- Covers the inner side of a walking robot's left thigh and keeps fingers off the knee drive.
- Datum: hip centre. X forward, Y outward, Z up.
- It screws to a frame whose inner face is at Y 15, with M3 threads at (X, Z) = (52, -171), (36, -283) and (-52, -171). On the first two lies a 3 mm tab of the front trim.
- Knee drive: 118 mm across, axis along Y at X 0, Z -212, reaching to Y -45.5. A 24 mm spigot in its middle reaches Y -47.5, and the supply lead behind it Y -51.3.
- Drive seat above it: reaches Y -46.5 at Z -140 to -151. Under it the frame has two horns, at X 38 to 60 front and back, which reach in to Y -23 and down to Z -165.5.
- Outer shell: meets this one at Y 0. Front trim: edge at Y -16.7, and a band above Z -67.7.
- Knee: the shank turns with a radius of 42 round Z -400 and bends back by 130°, so the calf needs room behind.
- The other leg's middle plane is 256 mm away.
- Knocks and handling only; indoors.
- 50 a year.

No working load passes through this cover, so it can be thin, but it has to reach a frame some 65 mm away across the drive. Sintered PA12, painted, lets the skin and its long screw posts be one piece. At 50 a year a mould is out of the question.

The wall is 2.2 mm. Three posts of 9.5 mm run in to the frame. Two stop at Y 12, on the trim's tabs, so the same screws hold both pieces. The posts are hollow: the M3 heads go down a 6 mm bore to a floor of 2.5 mm, and short screws do. At Z -171 the posts pass the drive with 2.5 mm to spare, and the frame's horns above them with 0.75.

A full wall does not clear the drive everywhere: near X 58, Z -217 the drive's rear rim would stand about 0.1 mm into its inner face. So 1 mm is taken off the inside of the wall there, from X 50 to 66 and Z -240 to -190; that leaves 1.2 mm of wall and 0.9 mm of air.

The edges keep 0.3 mm from each seam's middle, so neighbours stand 0.6 apart. Round the knee the shell is cut to a radius of 44.5, and behind it a deep scoop takes the calf. A raised bead, 3 mm wide, follows the scoop's edge.

The part in CadQuery (millimetres):

```python
"""Left inner thigh shell."""

import math
import cadquery as cq

THIGH = 400
WALL, SEAM = 2.2, 0.3  # of the printed shells; half the gap between two of them
THIGH_SKIN = [(-394, -20, 54, 41, 3, 4), (-340, -38, 62, 47, 3, 5), (-280, -60, 71, 52.5, 3, 5), (-220, -74, 77, 56, 3.3, 4.4), (-160, -78, 78, 57, 3.2, 4), (-100, -73, 72, 56, 3, 4), (-60, -64, 63, 53, 3, 4)]
THREADS = {3: (0.5, 3.4, 6, 5.5, 2.5)}


def block(x0, x1, y0, y1, z0, z1):
    return cq.Workplane(origin=(x0, y0, z0)).box(x1 - x0, y1 - y0, z1 - z0, centered=False)


def section(z, back, front, half, full_front, full_back):
    """The outline at height z: two half superellipses that meet at the widest line."""
    mid, edges = (back + front) / 2, []
    for deep, power in ((front - mid, full_front), (back - mid, full_back)):
        turns = [k * math.pi / 200 for k in range(201)]
        fine = [(mid + deep * (abs(math.sin(t)) ** (2 / power) if 0 < k < 200 else 0), half * math.copysign(abs(math.cos(t)) ** (2 / power), math.cos(t))) for k, t in enumerate(turns)]
        run = [0]
        for a, b in zip(fine, fine[1:]):
            run.append(run[-1] + math.dist(a, b))
        points, i = [fine[0]], 0
        for k in range(1, 12):
            s = run[-1] * k / 12
            while run[i + 1] <= s:
                i += 1
            t = (s - run[i]) / (run[i + 1] - run[i])
            points.append(tuple(a + (b - a) * t for a, b in zip(fine[i], fine[i + 1])))
        points.append(fine[-1])
        ways = [cq.Vector(math.copysign(run[-1] / 12, way * deep), 0, 0) for way in (1, -1)]
        edges.append(cq.Edge.makeSpline([cq.Vector(*p, z) for p in points], tangents=ways, parameters=list(range(13)), scale=False))
    return cq.Wire.assembleEdges(edges)


def even(rows):
    """Rows at even steps, on curves that pass through the given ones and never overshoot them."""
    steps = [math.hypot(b[0] - a[0], max(abs(v - u) for u, v in zip(a[1:4], b[1:4]))) for a, b in zip(rows, rows[1:])]
    rates = [[(v - u) / h for u, v in zip(a, b)] for a, b, h in zip(rows, rows[1:], steps)]
    slopes = [rates[0], *([2 * p * q / (p + q) if p * q > 0 else 0 for p, q in zip(a, b)] for a, b in zip(rates, rates[1:])), rates[-1]]
    out, count = [], min(2 * len(rows), 18)
    for i in range(count):
        s, k = i * sum(steps) / (count - 1), 0
        while k < len(steps) - 1 and s > steps[k]:
            s, k = s - steps[k], k + 1
        t, h = s / steps[k], steps[k]
        out.append([(1 + 2 * t) * (1 - t) ** 2 * a + t * (1 - t) ** 2 * h * p + t * t * (3 - 2 * t) * b + t * t * (t - 1) * h * q for a, b, p, q in zip(rows[k], rows[k + 1], slopes[k], slopes[k + 1])])
    return out


def skin(rows, wall=0):
    """A smooth solid through the rows. With a wall: the room inside it, which runs past each end."""
    rows = even(rows)
    if wall:
        inner = []
        for k, row in enumerate(rows):
            a, b = rows[max(k - 1, 0)], rows[min(k + 1, len(rows) - 1)]
            rises = [way * (b[i] - a[i]) / (b[0] - a[0]) for i, way in ((1, -1), (2, 1), (3, 1))]
            lift = math.sin(math.atan(sum(rises) / 3))
            back, front, half = (wall * (math.hypot(1, r) - r * lift) for r in rises)
            inner.append([row[0] + wall * lift, row[1] + back, row[2] - front, row[3] - half, *row[4:]])
        inner[0][0] = min(inner[0][0], rows[0][0] - 0.5)
        inner[-1][0] = max(inner[-1][0], rows[-1][0] + 0.5)
        rows = [inner[0], *(r for r in inner[1:-1] if inner[0][0] + 0.2 < r[0] < inner[-1][0] - 0.2), inner[-1]]
    return cq.Workplane(obj=cq.Solid.makeLoft([section(*row) for row in rows]))


FAR, BOSS, BOSS_FLOOR, SHELL_SCREW = 200, 9.5, 2.5, 3
BEAD = 3
BEAD_HIGH = 0.9
PINHOLE = 3


def largest(body):
    """Chips that a cut leaves loose are dropped."""
    return cq.Workplane(obj=max(body.solids().vals(), key=lambda s: s.Volume()))


THIGH_Y = 15
KNEE_RADIUS = 42
THIGH_SHARED, THIGH_REAR = [(52, -171), (36, -283)], (-52, -171)
THIGH_STRIP = 17
STRIP_RIB = 3
THIGH_HOLES = (-155, -255)


def thigh_strip_region(gap):
    """The inner half of the room for the front strip."""
    w = THIGH_STRIP + gap
    middle = (20 + FAR) / 2
    return (
        cq.Workplane("YZ", origin=(20, 0, 0))
        .polyline([(0, -420), (-w, -420), (-w, -92 - gap), (-42, -70 - gap), (-80, -68 - gap), (-80, -40), (0, -40)])
        .close()
        .extrude(FAR - 20)
        .edges(cq.selectors.NearestToPointSelector((middle, -w, -92 - gap)))
        .fillet(14)
        .edges(cq.selectors.NearestToPointSelector((middle, -42, -70 - gap)))
        .fillet(20)
    )


def thigh_scoop(grow=0):
    """Behind the knee: room for the calf."""
    corner = (0.8 * grow - 36, 0.6 * grow - 293)
    return (
        cq.Workplane("XZ")
        .polyline([(grow - 8, -420), (grow - 8, -347), corner, (-78, 1.3 * grow - 256), (-120, 1.3 * grow - 256), (-120, -420)])
        .close()
        .extrude(FAR)
        .edges(cq.selectors.NearestToPointSelector((corner[0], -FAR / 2, corner[1])))
        .fillet(60)
    )


core = skin(THIGH_SKIN, WALL / 2)
knee = cq.Workplane("XZ", origin=(0, 0, -THIGH)).circle(KNEE_RADIUS + 2.5).extrude(FAR)
shell = largest(
    skin(THIGH_SKIN)
    .cut(skin(THIGH_SKIN, WALL), clean=False)
    .intersect(block(-FAR, FAR, -FAR, -SEAM, -420, 0), clean=False)
    .cut(thigh_scoop(), clean=False)
    .cut(knee, clean=False)
)

# A bead runs along the edge of its scoop
bead = largest(
    skin(THIGH_SKIN, -BEAD_HIGH)
    .intersect(thigh_scoop(BEAD + 0.5), clean=False)
    .intersect(block(-FAR, FAR, -FAR, -15, -352, -FAR), clean=False)
    .cut(core, clean=False)
    .cut(thigh_scoop(0.5), clean=False)
)

holes = cq.Workplane("YZ").pushPoints([(-THIGH_STRIP - 6, z) for z in THIGH_HOLES]).circle(PINHOLE / 2).extrude(FAR)
# Inside for the rear rim of the knee drive
room = skin(THIGH_SKIN, WALL - 1).intersect(block(50, 66, -FAR, 0, -240, -190), clean=False)
body = largest(
    shell.union(bead, clean=False)
    .cut(thigh_strip_region(SEAM), clean=False)
    .cut(block(-44 - SEAM, 30, -80, 80, -68 - SEAM, -40), clean=False)
    .cut(holes, clean=False)
    .cut(room, clean=False)
)

# Recessed screw bosses end on the core, halfway through the wall
THIGH_FIXINGS = [*((THIGH_Y - STRIP_RIB, at) for at in THIGH_SHARED), (THIGH_Y, THIGH_REAR)]
for face, (x, z) in THIGH_FIXINGS:
    post = cq.Workplane("XZ", origin=(x, face, z)).circle(BOSS / 2).extrude(FAR)
    screw = cq.Workplane("XZ", origin=(x, face + 1, z)).circle(THREADS[SHELL_SCREW][1] / 2).extrude(FAR + 1)
    head = cq.Workplane("XZ", origin=(x, face - BOSS_FLOOR, z)).circle(THREADS[SHELL_SCREW][2] / 2).extrude(FAR)
    body = (
        body.union(post.intersect(core, clean=False), clean=False)
        .cut(screw, clean=False)
        .cut(head, clean=False)
    )

result = largest(body)
```
